- Covers the power distribution behind the rear cross beam of a spraying drone, above and below. Two covers per drone, 2,000 a year, with tooling money for one shape only.
- Datum: midway between the rear arm pivots; x across, y rearward, z up along the pivots. These lean 10.5 degrees back, so y runs downhill to the rear when the drone stands.
- Cross beam: y -43 to -13, z ±25. M4 threads at x ±43, y -28 in its top and bottom faces. The battery socket stands on its top, x ±28, y -41 to -15.
- Corner castings: faces at y -11 beyond x ±101, posts from x ±137. Arm leads enter them below y 9, within z ±13.
- Inside: power sockets and their leads, reaching y 58.
- From above come two 6 mm leads at x ±13, y 7.4, and a 2.5 mm lead at x 0, y -4. A bonded rubber seal, 56 x 38 mm, closes their opening.
- Spray mist, sun and wash-down; water must drain. No load but handling.

With money for one shape, the top cover has to work upside down as the bottom one. I split the housing at z 0 and make each half fit itself when turned over. The boss at x 62 has a pilot for a 3.5 mm tapping screw, and the one at x -62 has a clear hole with a sunk head, so each half screws to the other. In the top cover that sunk hole faces up and, left open, holds water 16 mm deep on the screw. I close it with an 8.5 mm rubber plug, 12 mm long, pressed in level with the hole's lower edge. A thin wire beside the plug lets the air out, and is then pulled.

It is moulded in ASA, which stands sunlight, with a 2.5 mm wall. The sides lean at least 2 degrees so that it leaves the mould.

Two tabs lie on the beam and take the M4 screws. Lips beside them overlap the beam by 6 mm to keep off spray, and stop at x 100, before the corners. Alone they don't shed water from the beam's top, which slopes down to the rear, so that water runs in under the top cover's lips. I seal that cover with a bead of silicone along the front edge of its tabs and lips, from the battery socket to the castings, and on where its mouth meets the castings. A bead on the lips and tabs alone leaves 1 mm open at each end, and leads the water there. Outside the cover, the bead dams a puddle up to 2.5 mm deep on the beam in front of each lip, which has to be wiped off after a wash. The mouth ends at y -10.5, half a millimetre off the castings. Notches in both sides let the arm leads out. The 42 mm wide opening admits the battery leads in the top cover, and in the bottom one it drains through the seal's holes, but not fully. The floor slopes down to the rear and is lowest at y 39, 23 mm behind the opening's edge, so the opening alone leaves a pool about 4 mm deep inside. Two 5 mm holes at x ±80, y 39 drain it. They are drilled after moulding, in the bottom cover only, so that the top cover stays closed.

The model, in CadQuery, shows the bottom cover before it is turned over; the top one is the same moulding without the drain holes:

```python
"""Tail shell."""

from math import radians, tan
import cadquery as cq

BOTH = (1, -1)

CLEAR = {2.9: 3.2, 3: 3.4, 3.5: 3.9, 4: 4.5, 5: 5.5}
PILOT = {2.9: 2.3, 3.5: 2.8}
BEAM_H = 50
CROSS_Y = -28
THROAT = (-33, 9, 26)
SHELL_WALL = 2.5
SHELL_R = 4.5
TAIL_FRONT = [(-135, -30), (135, -30), (133, 27.5), (-133, 27.5)]
TAIL_SIDE = [(-60, -30), (70 + 30 / 7, -30), (68, 14), (40, 27.5), (-60, 27.5)]
TAIL_SKEW = [(134, 36, 0), (84, 70, 0), (83, 69, 27)]
TAIL_MOUTH, TAIL_TAB, TAIL_BOSS, TAIL_LIP = -10.5, (43, 26), (62, 52), (29, 100, -19)  # the lip lies on the beam: from x, to x, to y
TAIL_DRAINS = [(80, 39), (-80, 39)]  # where the lower shell's floor is lowest


def turned(profile, at):
    """A (radius, height) profile turned about the vertical through at."""
    return cq.Workplane("XZ", origin=(*at, 0)).polyline(profile).close().revolve(360, (0, 0), (0, 1))


def post(d, start, end, at, draft=0):
    """Round bosses or holes; d holds at start."""
    far = d / 2 - abs(end - start) * tan(radians(draft))
    return turned([(0, start), (d / 2, start), (far, end), (0, end)], at)


def faceted(radius, wall=0):
    """A convex body with rounded edges, bounded by lines seen from the front (x, z) and the side (y, z), and by skew facets; with wall, the room in it."""
    a, b, c = (cq.Vector(*p) for p in TAIL_SKEW)
    out = (b - a).cross(c - a).normalized()
    corner = cq.Workplane(cq.Plane(origin=a - out * radius, normal=out)).rect(400, 400).extrude(100)
    side = cq.Workplane("YZ").polyline(TAIL_SIDE).close().offset2D(-radius).extrude(200, both=True)
    core = (
        cq.Workplane("XZ")
        .polyline(TAIL_FRONT)
        .close()
        .offset2D(-radius)
        .extrude(200, both=True)
        .intersect(side)
        .cut(corner)
        .cut(corner.mirror("YZ"))
        .solids()
    )
    return core.shell(radius - wall).union(core)


def tail_notches():
    """The rear arms' leads leave through these."""
    return (
        cq.Workplane("XY", origin=(0, 0, -1))
        .pushPoints([(s * 134, TAIL_MOUTH + 8) for s in BOTH])
        .rect(20, 26)
        .extrude(THROAT[2] / 2 + 1, taper=4)
    )


def make_tail_shell(drained=False):
    """Used twice, the lower one turned over: one boss has a pilot, the other a clear hole. Only the lower one is drained."""
    pilot, clear = (TAIL_BOSS[0], TAIL_BOSS[1]), (-TAIL_BOSS[0], TAIL_BOSS[1])
    within = faceted(SHELL_R, SHELL_WALL / 2)
    shell = (
        faceted(SHELL_R)
        .cut(faceted(SHELL_R, SHELL_WALL))
        .union(turned([(0, 0), (3.6, 0), (4, 30), (0, 30)], pilot).intersect(within))
        .union(turned([(0, 0), (6, 0), (6.5, 30), (0, 30)], clear).intersect(within))
        .cut(post(PILOT[3.5] + 0.1, 0, 16, pilot, 0.5))
        .cut(post(8.6, 30, 3, clear, 1))  # in the upper shell a rubber plug closes it
        .cut(post(CLEAR[3.5], 0, 3, clear))
        .cut(cq.Workplane("XZ", origin=(0, TAIL_MOUTH, 0)).rect(400, 200).extrude(100))
    )

    beam_top = cq.Workplane("XY", origin=(0, 0, BEAM_H / 2))
    tabs = (
        beam_top.pushPoints([(s * TAIL_TAB[0], CROSS_Y + 8) for s in BOTH])
        .rect(TAIL_TAB[1], 30)
        .extrude(SHELL_WALL)
        .edges("|Z")
        .fillet(4)
    )
    lips = (
        beam_top.pushPoints([(s * (TAIL_LIP[0] + TAIL_LIP[1]) / 2, TAIL_LIP[2] + 6) for s in BOTH])
        .rect(TAIL_LIP[1] - TAIL_LIP[0], 12)
        .extrude(SHELL_WALL)
    )
    screws = (
        beam_top.pushPoints([(s * TAIL_TAB[0], CROSS_Y) for s in BOTH])
        .circle(CLEAR[4] / 2)
        .extrude(BEAM_H / 2)
    )
    # for the battery leads
    leads = (
        cq.Workplane("XY", origin=(0, TAIL_MOUTH, BEAM_H / 2 - 1))
        .rect(42, 54)
        .extrude(BEAM_H / 2 + 1)
        .edges("|Z")
        .fillet(5)
    )
    shell = shell.union(tabs).union(lips).cut(tail_notches()).cut(screws).cut(leads)

    if drained:
        # drilled after moulding
        shell = shell.cut(cq.Workplane("XY", origin=(0, 0, 20)).pushPoints(TAIL_DRAINS).circle(2.5).extrude(10))
    return shell.cut(cq.Workplane("XY").rect(400, 400).extrude(-100))


result = make_tail_shell(drained=True)
```
